It holds one live sliding shoe on a rocker and insulates its 400 V cable connection. Datum: rocker pivot height; x outwards from midway between two shoes.

- Shoe: centred at x = 24, shoulder at height 25.5; root 38 x 9.5 x 2 mm, with a riveted copper strip.
- Rail mouth: admits a blade up to 4.8 mm thick, down to height 17.
- Rocker: 9 mm wide, top at 10, end at x = 28.3. Bore 6 mm at x = 23.3, with a 4 mm wide keyway inwards to 17.9, open below at 0. Top notch 4.5 x 2.7 mm.
- Tab: x = 38.6, tip at 4.2; receptacle housing 9.3 x 5 mm.
- Jumper: 3.2 mm, leaving x = 19, height 17, inwards and down at 45°.
- Spacer: x = 28.6 to 32.6, slot floor at -1, catches at 7; 6 mm of slide.
- Spring hook near x = 46, height 7.
- Knocks: 20 N at height 34.3. Removable by hand.
- 60,000 a year.

Moulding the holder round the shoe, copper strip and jumper end leaves no bare joint. PA6-GF30 in a V0 grade suits a part this close to live metal.

The upper part is a blade 4.8 mm thick, as the rail mouth allows. Below it a boss sits on the rocker, with a key in the notch. Knocks go through a rigid hollow peg, 5.8 mm outside and 2.8 mm inside: 20 x 24.3 = 486 N·mm on 18 mm³ is 27 MPa.

A separate latch, 1.3 mm thick, only keeps the holder in place. Its barb hooks under the rocker, and a 50° sloping back lets it go at an estimated 15 N, to be tested.

The tab stands in a socket of 9.6 x 5.4 mm, a loose fit for the receptacle. Between socket and rocker the blade's underside is at 5 mm, giving the spacer its 6 mm of slide, with side grooves for its catches. A 1.8 mm eyelet takes the spring hook.

The model, in build123d:

```python
"""Holder."""

from math import cos, radians, sin, tan
from build123d import *

DRAFT = 1  # degrees, on the boss and key; half of it on the terminal box, the socket and the peg's bore
PLAY, END_PLAY = 0.2, 0.3  # running fits of mouldings; room where two moulded sizes add up
KEY_W = 3.5
KEY_H = 2.2
ROCKER_L = 56.6
ROCKER_W = 9
ROCKER_H = 10
SEAT_X = 23.3
BLADE, EDGE, SHOE_T = 4.8, 1.4, 4.4  # thickness of the holder, of its nose and of the shoe
RIM, LAND = 2.3, 0.2  # a punch forms only a shallow bevel, and ends in a land
BLADE_Z, SHOE_Z, SHOE_H = 13.3, 25.5, 8.8  # a shoe is renewed when 5 mm are worn off
SHOE_X, SHOE_L, SHOE_SLOPE, SHOE_R = 24, 44.4, 58, 6
FACE_L, FACE_H, FACE_R = 38.4, 7.2, 1.5  # the flat within the shoe's bevels
FIELD_L, FIELD_H, FIELD_DEPTH = 9, 3.8, 0.15  # sunk oval on one face
INNER_X, WINDOW_X, WINDOW_Z, TIP_CHAMFER = 1, 3.5, 18, 3
BOSS_D, RIDGE_Z, ROOF = 10, 15.7, 42
ROOT_L, ROOT_H, ROOT_T, ROOT_SLOPE, STEP_DRAFT = 38, 9.5, 2, 80, 10
BOX_X, NOSE_X, TIP_X, HEEL_Z, TIP_Z, BOX_R = 33, 44.2, 48, 0, 3.2, 0.8
EYELET_X, EYELET_Z, EYELET_D, TOP_EYELET_Z, TOP_EYELET_D = 46.1, 6.7, 1.8, 16, 1.4
PEG_D, PEG_BORE, PEG_Z, PEG_LEAD = 5.8, 2.8, -1, 0.5  # the peg takes the knocks on the shoe
LATCH_T, LATCH_W, LATCH_GAP, LATCH_BARB, LATCH_NOSE, LATCH_BACK = 1.3, 3.6, 1, 0.8, 2.6, 50  # the latch only keeps it in the rocker
SPADE_W, SPADE_T, SPADE_L, SPADE_HOLE, SPADE_Z = 6.3, 0.8, 8, 1.7, 4.2  # tab IEC 61210, sunk in its socket
SOCKET_L, SOCKET_W, SPADE_Y = 9.6, 5.4, 0.5  # for a fully insulated flag receptacle of 9.3 x 5, whose slot is off centre
LAP_H, LAP_RIVETS = 6.3, (29, 38.5)
LAP_RIVET_D = 2
LAP_RIM = 3.4
LAP_RIM_H = 0.3
JUMPER_D = 3.2
JUMPER_ANGLE = 45
WELD_X, WELD_Z, WELD_L, WELD_T = 19, 17, 5, 1.3  # where the jumper's insulation ends; its strands, welded flat
ROOM_X, ROOM_L, ROOM_H, ROOM_R = 20.8, 8.5, 5.8, 2  # room for the weld in the shoe's root
NECK_Z, FLOAT = 5, 6  # poles may differ in height by the wear of a shoe and 1 mm of rail error
CATCH, CATCH_Z, CATCH_LAND, RAMP = 0.45, 7, 0.6, 45
ROOT_Z = SHOE_Z - ROOT_H
SPADE_X = (BOX_X + NOSE_X) / 2
LAP_Z = ROOT_Z + LAP_H / 2
LAP_T = ROOT_T / 2 + SPADE_Y + SPADE_T
TERMINAL = [(SPADE_X - SPADE_W / 2, ROOT_Z), (SPADE_X - SPADE_W / 2, SPADE_Z), (SPADE_X + SPADE_W / 2, SPADE_Z),
            (SPADE_X + SPADE_W / 2, ROOT_Z + LAP_H), (WELD_X - JUMPER_D / 2, ROOT_Z + LAP_H),
            (WELD_X - JUMPER_D / 2, WELD_Z + JUMPER_D / 2), (WELD_X + WELD_Z - ROOT_Z, ROOT_Z)]
LATCH_X = SEAT_X - PEG_D / 2 - LATCH_GAP - LATCH_T
UP, DOWN = (Align.CENTER, Align.MIN), (Align.CENTER, Align.MAX)


def crown(length, height, radius):
    with BuildSketch() as outline:
        with Locations((SHOE_X, SHOE_Z)):
            Trapezoid(length, height, SHOE_SLOPE, align=UP)
        fillet(outline.vertices().group_by(Axis.Y)[-1], radius)
    return outline.sketch


def make_shoe():
    rim, face = crown(SHOE_L, SHOE_H, SHOE_R), crown(FACE_L, FACE_H, FACE_R)
    land = crown(SHOE_L - 2 * LAND, SHOE_H - LAND, SHOE_R - LAND)
    with BuildPart() as shoe:
        for y, outline in ((RIM / 2, land), (SHOE_T / 2, face)):
            with BuildSketch(Plane.XZ.offset(y)):
                add(outline)
        loft(ruled=True)
        with BuildSketch(Plane.XZ):
            add(rim)
        extrude(amount=RIM / 2)
        mirror(about=Plane.XZ)
        with BuildSketch(Plane.XZ.offset(SHOE_T / 2)), Locations((SHOE_X, SHOE_Z + FACE_H / 2)):
            SlotOverall(FIELD_L, FIELD_H)
        extrude(amount=-FIELD_DEPTH, taper=STEP_DRAFT, mode=Mode.SUBTRACT)
        with BuildSketch(Plane.XZ):  # dovetailed root
            with Locations((SHOE_X, ROOT_Z)):
                Trapezoid(ROOT_L, ROOT_H, ROOT_SLOPE, align=UP)
            with Locations((ROOM_X, ROOT_Z)):
                RectangleRounded(ROOM_L, 2 * ROOM_H, ROOM_R, mode=Mode.SUBTRACT)
            with Locations([(x, LAP_Z) for x in LAP_RIVETS]):
                Circle((LAP_RIVET_D + PLAY / 2) / 2, mode=Mode.SUBTRACT)
        extrude(amount=ROOT_T / 2, both=True)
        with BuildSketch(Plane.XZ.offset(-SPADE_Y)), Locations((SHOE_X, ROOT_Z)):  # seat of the terminal
            Rectangle(SHOE_L, 2 * LAP_H)
        extrude(amount=-ROOT_T, taper=-STEP_DRAFT, mode=Mode.SUBTRACT)
    return shoe.part


def make_terminal():
    """A strip riveted along the shoe's root, with the cable's tab at one end and the jumper's welding pad at the other."""
    with BuildPart() as terminal:
        with BuildSketch(Plane.XZ.offset(-SPADE_Y)) as flat:
            Polygon(*TERMINAL, align=None)
            fillet(flat.vertices(), SPADE_T)
            with Locations((SPADE_X, SPADE_Z + SPADE_L / 2)):
                Circle(SPADE_HOLE / 2, mode=Mode.SUBTRACT)
            with Locations([(x, LAP_Z) for x in LAP_RIVETS]):
                Circle((LAP_RIVET_D + PLAY / 2) / 2, mode=Mode.SUBTRACT)
        extrude(amount=-SPADE_T)
    return terminal.part


def buried():
    """The room of the lap's rivets and of the jumper's end, which the holder is moulded round."""
    wire = Plane((WELD_X, 0, WELD_Z), x_dir=(0, 1, 0), z_dir=(cos(radians(JUMPER_ANGLE)), 0, sin(radians(JUMPER_ANGLE))))
    with BuildPart() as room:
        with BuildSketch(wire):
            Circle(JUMPER_D / 2)
        extrude(amount=-2 * WELD_L)
        with BuildSketch(wire), Locations((SPADE_Y - WELD_T / 2, 0)):
            Rectangle(WELD_T, JUMPER_D - PLAY)
        extrude(amount=WELD_L)
        with Locations(Plane.XZ.offset((ROOT_T - LAP_T) / 2)), Locations([(x, LAP_Z) for x in LAP_RIVETS]):
            Cylinder(LAP_RIM / 2, LAP_T + 2 * LAP_RIM_H)
    return room.part


def holder_blank():
    """The holder as the mould shapes it, with the room of its inserts still filled."""
    neck_x = ROCKER_L / 2 + END_PLAY
    nose_z = HEEL_Z + (TIP_Z - HEEL_Z) * (NOSE_X - BOX_X) / (TIP_X - BOX_X)
    with BuildPart() as holder:
        with BuildSketch(Plane.XZ), Locations((SEAT_X, ROCKER_H)):  # boss and key
            Rectangle(2 * BOSS_D, BLADE_Z - ROCKER_H + 1, align=UP)
            Rectangle(KEY_W, KEY_H, align=DOWN)
        extrude(amount=ROCKER_W / 2, both=True, taper=DRAFT)
        with Locations((SEAT_X, 0)):
            Cylinder(BOSS_D / 2, 2 * SHOE_Z, mode=Mode.INTERSECT)
        with BuildSketch(Plane.XZ):  # terminal box
            Polygon((BOX_X, HEEL_Z), (NOSE_X, nose_z), (NOSE_X, BLADE_Z + 1), (BOX_X, BLADE_Z + 1), align=None)
        extrude(amount=ROCKER_W / 2, both=True, taper=DRAFT / 2)
        fillet([e for e in holder.edges(Select.LAST).filter_by(Axis.Z) if abs(e.center().Y) > BLADE / 2], BOX_R)
        with BuildSketch(Plane.YZ):  # sloping roofs
            Polygon((0, RIDGE_Z), (ROCKER_W, RIDGE_Z - ROCKER_W * tan(radians(ROOF))), (ROCKER_W, SHOE_Z), align=None)
            mirror(about=Plane.YZ)
        extrude(amount=TIP_X, mode=Mode.SUBTRACT)
        with BuildSketch(Plane.XZ):  # blade
            Polygon((INNER_X, SHOE_Z), (INNER_X, WINDOW_Z), (WINDOW_X, WINDOW_Z), (WINDOW_X, BLADE_Z), (SEAT_X, BLADE_Z),
                    (SEAT_X, ROCKER_H), (neck_x, ROCKER_H), (neck_x, NECK_Z), (BOX_X, NECK_Z), (BOX_X, HEEL_Z), (TIP_X, TIP_Z),
                    (TIP_X, SHOE_Z - TIP_CHAMFER), (SHOE_X + SHOE_L / 2, SHOE_Z), align=None)
        extrude(amount=BLADE / 2, both=True)
        with BuildSketch():  # pointed nose
            Polygon((NOSE_X, BLADE / 2), (TIP_X, EDGE / 2), (TIP_X, BLADE / 2), align=None)
            mirror(about=Plane.XZ)
        extrude(amount=SHOE_Z, mode=Mode.SUBTRACT)
        with BuildSketch(), Locations((SPADE_X, 0)):  # socket
            Rectangle(SOCKET_L, SOCKET_W)
        extrude(amount=SPADE_Z + SPADE_L, taper=DRAFT / 2, mode=Mode.SUBTRACT)
        with Locations(Plane.XZ):
            with Locations((EYELET_X, EYELET_Z)):
                Hole(EYELET_D / 2)
            with Locations((EYELET_X, TOP_EYELET_Z)):
                Hole(TOP_EYELET_D / 2)
        with BuildSketch(Plane.YZ.offset(neck_x)), Locations((0, CATCH_Z + FLOAT / 2)), GridLocations(BLADE, 0, 2, 1):
            Rectangle(2 * CATCH + END_PLAY, 2 * CATCH / tan(radians(RAMP)) + CATCH_LAND + FLOAT)  # grooves for the spacer's catches
        extrude(amount=BOX_X - neck_x, mode=Mode.SUBTRACT)
        with BuildSketch(Plane.XY.offset(PEG_Z)), Locations((SEAT_X, 0)):  # hollow peg
            Circle(PEG_D / 2)
        extrude(amount=ROCKER_H - PEG_Z)
        chamfer(holder.edges().sort_by(Axis.Z)[0], PEG_LEAD)
        with BuildSketch(Plane.XY.offset(PEG_Z)), Locations((SEAT_X, 0)):
            Circle(PEG_BORE / 2)
        extrude(amount=BLADE_Z, taper=DRAFT / 2, mode=Mode.SUBTRACT)
        with BuildSketch(Plane.XZ), Locations((LATCH_X, 0)):  # latch; the sloping back of its barb lets go at a pull of about 15 N
            Polygon((0, BLADE_Z + 1), (0, 0), (-LATCH_BARB, -LATCH_BARB / tan(radians(LATCH_BACK))), (LATCH_T / 3, -LATCH_NOSE),
                    (LATCH_T, -LATCH_NOSE), (LATCH_T, BLADE_Z + 1), align=None)
        extrude(amount=LATCH_W / 2, both=True)
    return holder.part


blank, inserts = holder_blank(), [make_shoe(), make_terminal(), buried()]
with BuildPart() as holder:
    add(blank)
    for insert in inserts:
        add(insert, mode=Mode.SUBTRACT)

result = holder.part
```
